Under a heated aluminium table two flat 220 V heating mats are stuck by their own adhesive, and each needs a cover that holds it up, keeps its heat in and protects it from knocks; that makes 240 a year. The mat is 74 x 320 x 2, with a raised patch 30 square and 6 high in total, centred 22 from the mat's middle toward its outer long edge, at half its length. From there two 3.5 mm cores, and on one mat a 3 mm sensor lead, run out square to that edge and must not be tugged at the patch as the table moves. The table holds 60 °C, the mat's own cut-out acts at 90 °C, and neighbours leave a strip 99 wide.

The cover must insulate heat and mains voltage and stay stiff at 90 °C. Phenolic laminate does all three, and it mills cleanly from sheet at this volume.

At 96 x 340 x 10 it fits the strip. A pocket 2 deep and 0.5 larger all round backs the mat without squeezing it, since the adhesive keeps it in touch with the table, and leaves 8 of laminate behind it. At about 0.25 W/m K and 40 K, that floor passes at most 0.25 x 0.024 x 40 / 0.008 = 30 W. A second pocket, 6.5 deep, clears the patch and still leaves 3.5.

The lead groove is 12 wide, with a step in its floor. The 8 where the two 3.5 mm cores run are only 3.3 deep, so the groove squeezes them by 0.2 and takes the tug. At that depth the thinner sensor lead would lie in it with 0.3 of play, and a tug on that lead would reach the patch. So the 4 where it runs (y from -6 to -2) are only 2.8 deep, which squeezes it by 0.2 as well.

Four M4 screws sit outside the pocket, with sunk heads and 6 of laminate under them.

CAD program (build123d, mm):

```python
"""Mat cover. Shuts a heating mat in against the table, insulates it and grips its leads"""

import math
from build123d import *

UP = (0, 0, 1)
DOWN = (0, 0, -1)
RIGHT = (1, 0, 0)
BACK = (0, 1, 0)
SIDES = (-1, 1)
CUT = Mode.SUBTRACT


def both(*values):
    """Each value on either side of 0."""
    return sorted(side * value for value in values for side in SIDES)


def grid(xs, ys, zs):
    """All points with these coordinates; a single number stands for itself."""
    xs, ys, zs = (v if isinstance(v, (list, tuple)) else [v] for v in (xs, ys, zs))
    return [(x, y, z) for x in xs for y in ys for z in zs]


CLEARANCE = {3: 3.4, 4: 4.5, 5: 5.5, 6: 6.6, 8: 9}  # ISO 273 medium
COUNTERBORE = {3: 6.5, 4: 8, 5: 10, 6: 11, 8: 15}  # DIN 974
DRILL_ANGLE = 140
MAT = (74, 320, 2)
MAT_LEADS = (30, 6)
MAT_COVER, MAT_COVER_GRIP, MAT_COVER_HOLES = (96, 340, 10), 6, grid(both(42.5), both(150), 0)
MAT_PATCH_X = (MAT[0] - MAT_LEADS[0]) / 2  # at the mat's outer edge
MAT_POCKETS, MAT_POCKET_R = ((0, (MAT[0] + 1, MAT[1] + 1), MAT[2]), (MAT_PATCH_X, (MAT_LEADS[0] + 1, MAT_LEADS[0] + 1), MAT_LEADS[1] + 0.5)), 5.5  # x, size, depth
LEAD_GROOVE = ((-6, -2, 2.8), (-2, 6, 3.3))  # y from and to, depth; squeezes the 3 mm sensor lead and the two 3.5 mm cores by 0.2


def facing(point, way):
    """The place of a screw or drill that bears at point and goes in along way."""
    return Plane(point, z_dir=-Vector(way)).location


def across(point, way):
    """A plane at point that looks along way, with y upright, or along the machine's y if it lies flat."""
    return Plane(point, x_dir=BACK if way[0] else RIGHT, z_dir=way)


def block(xs, ys, zs, mode=Mode.ADD):
    with Locations((min(xs), min(ys), min(zs))):
        Box(*(abs(b - a) for a, b in (xs, ys, zs)), align=Align.MIN, mode=mode)


def pads(points, way, size, depth, r=0, mode=Mode.ADD):
    """Rectangles about the points, extruded along way."""
    with BuildSketch(*(across(point, way) for point in points)) as outline:
        RectangleRounded(*size, r) if r else Rectangle(*size)
    extrude(outline.sketch, depth, dir=way, mode=mode)


def windows(points, way, size, depth, r):
    pads(points, way, size, depth, r, CUT)


def drill(points, way, *steps, tip=False, lead=0, sink=0):
    """Holes from the points along way; steps are (diameter, depth) from the mouth inward."""
    profile, top = [(0, 0)], 0
    for d, depth in steps:
        profile += [(d / 2, top), (d / 2, depth)]
        top = depth
    profile.append((0, top + tip * d / 2 / math.tan(math.radians(DRILL_ANGLE / 2))))
    if cone := lead or sink and (sink - steps[0][0]) / 2:
        profile[1:2] = [(steps[0][0] / 2 + cone, 0), (steps[0][0] / 2, cone)]
    tool = Solid.revolve(Face(Wire.make_polygon([(r, 0, -depth) for r, depth in profile])), 360, Axis.Z)
    with Locations(*(facing(point, way) for point in points)):
        add(tool, mode=CUT)


def clear(points, way, m, depth, grip=None):
    """Clearance holes, counterbored down to the grip if one is given."""
    drill(points, way, *([(COUNTERBORE[m], depth - grip)] if grip else []), (CLEARANCE[m], depth))


def shifted(points, x=0, y=0, z=0):
    return [(point[0] + x, point[1] + y, (point[2] if len(point) > 2 else 0) + z) for point in points]


with BuildPart() as cover:
    width, _, thick = MAT_COVER
    pads([(0, 0, 0)], DOWN, MAT_COVER[:2], thick, 3)
    for x, size, depth in MAT_POCKETS:
        windows([(x, 0, 0)], DOWN, size, depth, MAT_POCKET_R)
    for low, high, depth in LEAD_GROOVE:
        block((MAT_PATCH_X, width), (low, high), (-depth, 0), CUT)
    clear(shifted(MAT_COVER_HOLES, z=-thick), UP, 4, thick, MAT_COVER_GRIP)

result = cover.part
```
